Seal the service hatches of a spectrophotometer's optics hood against room light and dust; the instrument reads absorbance 3, so one part in 1,000 of stray light already spoils a reading. Measured from the middle of the hood's end wall at the bench plate, the opening is 120 mm wide and runs from 10 to 143 mm up, the wall is 150 mm wide and stops 0.3 mm above the plate, and the flat hatch, 150 mm wide and 153 mm high, is to sit 2 mm off the wall on M3 screws 67.5 mm to either side, at 10, 76 and 146 mm. Neither hatch nor wall has a stop to hold that gap. The hatches come off for lamp changes and mirror adjustment, indoors at 15 to 35 C, and 2,000 seals are needed a year.

The seal must fill a 2 mm gap, cover the slot under the wall and stay on the hatch when it is opened. Black closed-cell foam 3 mm thick is squeezed by (3 - 2)/3 = 33% at that gap, so it follows small unevenness in the sheet metal. It takes the hatch's full outline of 150 x 153 mm and goes 1 mm further down. That gives 15 mm of contact beside the opening and about 10 mm above and below it. Foam is die-cut to about 0.5 mm, so with an edge that just reaches the plate, a short piece would leave the 0.3 mm slot open. The extra 1 mm makes the seal 154 mm high and presses even a short piece on the plate.

No window is cut. The foam then also lines the hatch where it faces the optics, and a whole sheet is easier to bond on straight than a frame with 10 mm strips. Foam alone doesn't stop the M3 screws at the 2 mm gap: drawn tight, they flatten it. So a metal spacer 6 mm across and 2 mm long goes round each screw, glued to the hatch so that it can't drop into the optics when the hatch comes off. Six 6 mm holes in the foam take the spacers; 7.5 - 3 = 4.5 mm of foam is left between each hole and the opening. The part is flat, so a steel-rule die cuts outline and holes in one stroke.

CAD program (build123d, mm):

```python
"""Hatch gasket."""

from build123d import *

CUT = Mode.SUBTRACT
UP = (Align.CENTER, Align.CENTER, Align.MIN)
SPACER_D = 6  # spacers round the screws hold the hatch 2 off the wall
SEAL = (-75, 75, -1, 153)  # the hatch's outline, and 1 further down to press on the plate
HATCH_SCREWS = [(x, y) for x in (-67.5, 67.5) for y in (10, 76, 146)]
GASKET_T = 3


def at(points, z=0, plane=Plane.XY, flip=False):
    """Places on a plane, looking along its normal or against it."""
    return [plane.location * Location((x, y, z), (180 * flip, 0, 0)) for x, y in points]


def disc(d, z0, z1, points=((0, 0),), mode=Mode.ADD):
    with Locations(*at(points, z0)):
        Cylinder(d / 2, z1 - z0, align=UP, mode=mode)


def outline(*corners):
    """A face from corners (x, y) or (x, y, radius)."""
    with BuildSketch(mode=Mode.PRIVATE) as sketch:
        Polygon(*[c[:2] for c in corners], align=None)
        for x, y, r in (c for c in corners if c[2:] and c[2]):
            fillet(sketch.vertices().sort_by_distance((x, y, 0))[0], r)
    return sketch.face()


def oblong(x0, x1, y0, y1, r=0, inset=0):
    x0, x1, y0, y1, r = x0 + inset, x1 - inset, y0 + inset, y1 - inset, r and max(r - inset, 0.8)
    return outline((x0, y0, r), (x1, y0, r), (x1, y1, r), (x0, y1, r))


def prism(face, z0, z1, taper=0, mode=Mode.ADD):
    """The face, drawn from z0 to z1 and narrowing by the taper."""
    face = face if (face.normal_at().Z > 0) == (z1 > z0) else -face
    return extrude(Pos(0, 0, z0) * face, abs(z1 - z0), taper=taper, mode=mode)


t = GASKET_T

with BuildPart(mode=Mode.PRIVATE) as plate:
    prism(oblong(*SEAL, 1.5), 0, t)
    disc(SPACER_D, 0, t, HATCH_SCREWS, CUT)

result = plate.part
```
